An upright electrical plate stands on a machine's floor pan and needs support at its top. Two brackets tie it to tubes of the welded frame above.

The datum is the line where the tube's underside (z = 0) meets the plane of the plate's back (x = 0). The bracket lies on the +x side.
- Tube: an M5 thread in its underside at x = 18 mm.
- Plate: its top edge is at z = -10, with an M4 thread in its back at z = -40.
- The frame's welding scatters the tube's height by up to ±5 mm, which the bracket must take up.
- The plate leans on each bracket with up to 20 N along x.
- Dry, enclosed space.
- 40 a year.

The scatter is the real task. A slot in the bracket's upright leg takes it up: 4.5 mm wide, with its end centres 5 mm above and below the M4 thread's nominal height. The screw clamps wherever the frame ends up.

The bracket is an angle of 2 mm galvanised sheet, laser cut and folded once. In a dry, enclosed space its zinc needs no further finish. The short leg is 30 mm long, with a 5.5 mm hole for the M5 screw. The upright leg is 55 mm long, which leaves metal under the slot.

At 30 mm wide it is stiff enough. The 20 N acts up to 45 mm below the tube, and the weakest section is the short leg at its hole: 900 N mm / 16.3 mm³ = 55 MPa, well inside what this steel bears.

The part in FreeCAD (millimetres):

```python
"""Plate angle. Its short leg lies under a tube at z = 0, and its slotted leg against the electrical plate's back at x = 0."""

import FreeCAD as App
import Part
from FreeCAD import Vector
import math

PLATE = 2
CLEAR = {3: 3.4, 4: 4.5, 5: 5.5, 6: 6.6}
ANGLE_W = 30
ANGLE_LEG = 30
ANGLE_HOLE = 18
ANGLE_DROP = 40
ANGLE_PLAY = 5


def slot(start, end, width, x0, x1):
    r = width / 2
    along = (end - start).normalize()
    side = Vector(1, 0, 0).cross(along) * r
    tip = along * r
    wire = Part.Wire([
        Part.LineSegment(start + side, end + side).toShape(),
        Part.Arc(end + side, end + tip, end - side).toShape(),
        Part.LineSegment(end - side, start - side).toShape(),
        Part.Arc(start - side, start - tip, start + side).toShape(),
    ])
    wire.translate(Vector(x0, 0, 0))
    return Part.Face(wire).extrude(Vector(x1 - x0, 0, 0))


def folded(leg, drop, t, y0, y1):
    """Sheet under a leg and down a drop, bent at the corner to an inside radius of one thickness."""
    r = 2 * t
    mid_outer = r - r * math.sqrt(0.5)
    mid_inner = r - t * math.sqrt(0.5)
    wire = Part.Wire([
        Part.LineSegment(Vector(leg, y0, 0), Vector(r, y0, 0)).toShape(),
        Part.Arc(Vector(r, y0, 0), Vector(mid_outer, y0, -mid_outer), Vector(0, y0, -r)).toShape(),
        Part.LineSegment(Vector(0, y0, -r), Vector(0, y0, -drop)).toShape(),
        Part.LineSegment(Vector(0, y0, -drop), Vector(t, y0, -drop)).toShape(),
        Part.LineSegment(Vector(t, y0, -drop), Vector(t, y0, -r)).toShape(),
        Part.Arc(Vector(t, y0, -r), Vector(mid_inner, y0, -mid_inner), Vector(r, y0, -t)).toShape(),
        Part.LineSegment(Vector(r, y0, -t), Vector(leg, y0, -t)).toShape(),
        Part.LineSegment(Vector(leg, y0, -t), Vector(leg, y0, 0)).toShape(),
    ])
    return Part.Face(wire).extrude(Vector(0, y1 - y0, 0))


part = folded(ANGLE_LEG, ANGLE_DROP + 3 * ANGLE_PLAY, PLATE, -ANGLE_W / 2, ANGLE_W / 2)
part = part.cut(Part.makeCylinder(CLEAR[5] / 2, PLATE + 2, Vector(ANGLE_HOLE, 0, -PLATE - 1)))
part = part.cut(slot(Vector(0, 0, ANGLE_PLAY - ANGLE_DROP), Vector(0, 0, -ANGLE_PLAY - ANGLE_DROP), CLEAR[4], -1, PLATE + 1))

result = part
Part.show(result)
```
